Please design the wall that closes one side of the drone's flat body between two arms. It keeps out spray and wash water, together with a soft seal behind it, and carries no flight load.

Take the middle of the wall as datum. The two body plates are 44 mm apart; the top one is 2 mm thick, the bottom one 3 mm. Each has two slots for the wall, centred 30 mm to either side of the datum, 2.2 mm wide with 28.2 mm of straight length and round ends. Nothing may stand above the top plate. The arms' flat sides are 139.7 mm apart at the wall's inner face and open outward. The wall is dropped in from above before the top plate goes on, and must come out again for repairs without tools of its own. We need 1,800 a year.

With no flight load, a flat sheet is enough. I rout it from 2 mm phenolic laminate, which doesn't corrode in spray and needs no mould.

The plates' slots can do all the holding, so there are no screws. Two tabs on the upper edge and two on the lower, each 28 mm wide, leave 0.2 mm of play along the slots' straight part and 0.2 mm across. They stand out 2 mm, so they end flush with the top plate and 1 mm short of the bottom plate's outer face.

A router leaves a round inside corner, which would hold the wall off the plate. A relief of 1.2 mm radius beside each tab lets the edges seat. The body of the wall is 139 x 44 mm: it fills the height between the plates and leaves about 0.35 mm to the arm at each end. The seal behind covers those gaps and the reliefs.

The model, in CadQuery:

```python
"""Side wall. Flat, with two tabs into each plate; a round relief lets each tab seat."""

import cadquery as cq

TOP_T = 2
WALL_T = 2
WALL_L = 139
TAB_L = 28
TAB_AT = 30
ROOT_H = 44
RELIEF_R = 1.2

# counter-clockwise outline: the lower edge from left to right, then the upper edge back
outline = cq.Workplane("XY").moveTo(-WALL_L / 2, -ROOT_H / 2)
for side in (-1, 1):
    run = -side
    root = side * ROOT_H / 2
    tip = side * (ROOT_H / 2 + TOP_T)
    relief = root - side * RELIEF_R
    for at in (-TAB_AT, TAB_AT):
        start = run * (at - TAB_L / 2)
        end = run * (at + TAB_L / 2)
        outline = (
            outline
            .lineTo(start - run * 2 * RELIEF_R, root)
            .threePointArc((start - run * RELIEF_R, relief), (start, root))
            .lineTo(start, tip)
            .lineTo(end, tip)
            .lineTo(end, root)
            .threePointArc((end + run * RELIEF_R, relief), (end + run * 2 * RELIEF_R, root))
        )
    outline = outline.lineTo(run * WALL_L / 2, root).lineTo(run * WALL_L / 2, -root)

result = outline.close().extrude(WALL_T)
```
